- In a pool robot one gear drives the left track at once. This piece lets the same gear pick up the right track's shaft only after 285 degrees of free turning, in both directions.
- Datum: the gear's inner face, inward positive.
- The gear has a dog on that face: 7 mm high, between radii 13.5 and 17 mm, 45 degrees long.
- Shaft: hexagon, 7.94 mm across flats, coming from inside. It ends in a shoulder at 2.8 mm and goes on 7.5 mm round through the gear.
- From 10 mm inward a housing leaves only 15 mm of radius free.
- Torque: 1.6 N m, and 3.2 N m in a jam, with a knock at each reversal.
- Pool water, no grease. 20,000 a year.

The free angle decides the arm's width: 360 − 45 − 285 = 30 degrees. Its flanks are radial, so they meet the dog's ends flat.

At the dog's mean radius of 15.25 mm a jam puts 3.2 N m / 15.25 mm = 210 N on the arm. Spread over a flank of about 3.5 × 6.7 mm, that is 9 MPa. Where the arm leaves the hub it bends to about 16 MPa. Acetal takes both, is tough enough for the knocks, and slides on the gear's glass-filled plastic.

The hub is longer than the arm, 15 mm against 7, to give the hexagon enough length. Its radius is under 7 mm, and the wider arm ends 7.3 mm from the gear, so both clear the housing. A step in its bore sits on the shaft's shoulder and keeps the arm from sliding inward, away from the dog. Toward the gear it has 0.3 mm of play, and there the gear's face stops it.

Two blind holes core out the thick arm, so that it cools without sinking. They leave a 2 mm skin on the gear's side.

The part in FreeCAD (millimetres):

```python
"""Steering arm."""

import math
import FreeCAD as App
import Part
from FreeCAD import Vector

WALL = 2.5
DRAFT = 0.7  # degrees, on hidden walls
SLOPE = math.tan(math.radians(DRAFT))
HEX_SOCKET = 8.05
DOG_R = (13.5, 17)
DOG_H = 7
ARM_ARC = 30
ARM_L = 15
ARM_HUB = 14
ARM_CORES = [(9, 3.6), (13.8, 2.6)]
ROUND_D = 7.5

ORIGIN = Vector(0, 0, 0)
Z = Vector(0, 0, 1)


def polar(r, angle, z=0):
    a = math.radians(angle)
    return Vector(r * math.cos(a), r * math.sin(a), z)


def polygon(points):
    return Part.makePolygon(points + points[:1])


def post(d, root, tip, slope=SLOPE):
    """A round post or core pin along z, d across at its tip and wider at its root."""
    height = abs(tip - root)
    return Part.makeCone(d / 2 + slope * height, d / 2, height, Vector(0, 0, root), Vector(0, 0, tip - root))


def pin(d, z0, z1):
    return Part.makeCylinder(d / 2, z1 - z0, Vector(0, 0, z0))


def sector(radii, angles, root, tip):
    """A part of a ring along z, between two radii and two angles at its root and narrower at its tip."""
    (r0, r1), (start, end) = radii, angles
    height = tip - root
    inset = SLOPE * height
    base = Vector(0, 0, root)
    ring = Part.makeCone(r1, r1 - inset, height, base).cut(Part.makeCone(r0, r0 + inset, height, base))
    ring = ring.rotated(ORIGIN, Z, 180)  # keeps the seam out of the sector
    # leaning the wedge outward drafts both of its sides alike
    lean = inset / math.sin(math.radians((end - start) / 2))
    wedge = Part.Face(polygon([base, polar(2 * r1, start, root), polar(2 * r1, end, root)]))
    return ring.common(wedge.extrude(polar(lean, (start + end) / 2, height)))


def hexagon(flats, tip, root, draft=0.0):
    """A hexagon along z, that far across flats at its tip and wider at its root."""
    wider = abs(root - tip) * math.tan(math.radians(draft))
    wires = []
    for apothem, z in ((flats / 2 + wider, root), (flats / 2, tip)):
        r = apothem / math.cos(math.radians(30))
        wires.append(polygon([polar(r, 60 * k, z) for k in range(6)]))
    return Part.makeLoft(wires, True, True)


def lead_in(d, z, way):
    """The chamfer at the mouth of a hole that opens at z toward +z (way 1) or -z (way -1)."""
    return Part.makeCone(d / 2 + 0.6, d / 2 - 0.9, 1.5, Vector(0, 0, z + way * 0.1), Vector(0, 0, -way))


def make_steering_arm():
    """Sits on the shaft's hexagon, against its shoulder. z = 0 is the arm's face toward the gear, 0.3 from the gear's inner face; inward is -z."""
    neck, middle = DOG_R[0] - 0.8, ARM_ARC / 2
    flank = polar(neck, middle)
    inset = SLOPE * DOG_H
    hub = Part.makeCone(ARM_HUB / 2, ARM_HUB / 2 - inset, DOG_H, Vector(0, 0, -DOG_H))

    # the web from the hub to the neck, its flanks and end drafted
    lean = math.atan2(6.6 - flank.y, flank.x - 2)
    drop = inset / math.cos(lean)
    end_x = flank.x - inset
    end_y = flank.y + inset * math.tan(lean) - drop
    wires = []
    for y0, x1, y1, z in ((6.6, flank.x, flank.y, -DOG_H), (6.6 - drop, end_x, end_y, 0)):
        wires.append(polygon([Vector(2, -y0, z), Vector(x1, -y1, z), Vector(x1, y1, z), Vector(2, y0, z)]))
    web = Part.makeLoft(wires, True, True).rotated(ORIGIN, Z, middle)

    arm = hub.fuse(web).removeSplitter()
    arm = arm.fuse([
        sector((neck - 2, DOG_R[1] + 0.3), (0, ARM_ARC), -DOG_H, 0),
        post(ARM_HUB - 0.3, -DOG_H, -ARM_L),
    ]).removeSplitter()
    for r, d in ARM_CORES:  # cored out
        arm = arm.cut(post(d, -DOG_H - 1, -2).translated(polar(r, middle)))
    for tool in (hexagon(HEX_SOCKET, -WALL, -ARM_L - 1, 0.55), pin(ROUND_D + 0.2, -ARM_L, 1), lead_in(8.8, -ARM_L, -1)):
        arm = arm.cut(tool)
    return arm.removeSplitter()


result = make_steering_arm()
Part.show(result)
```
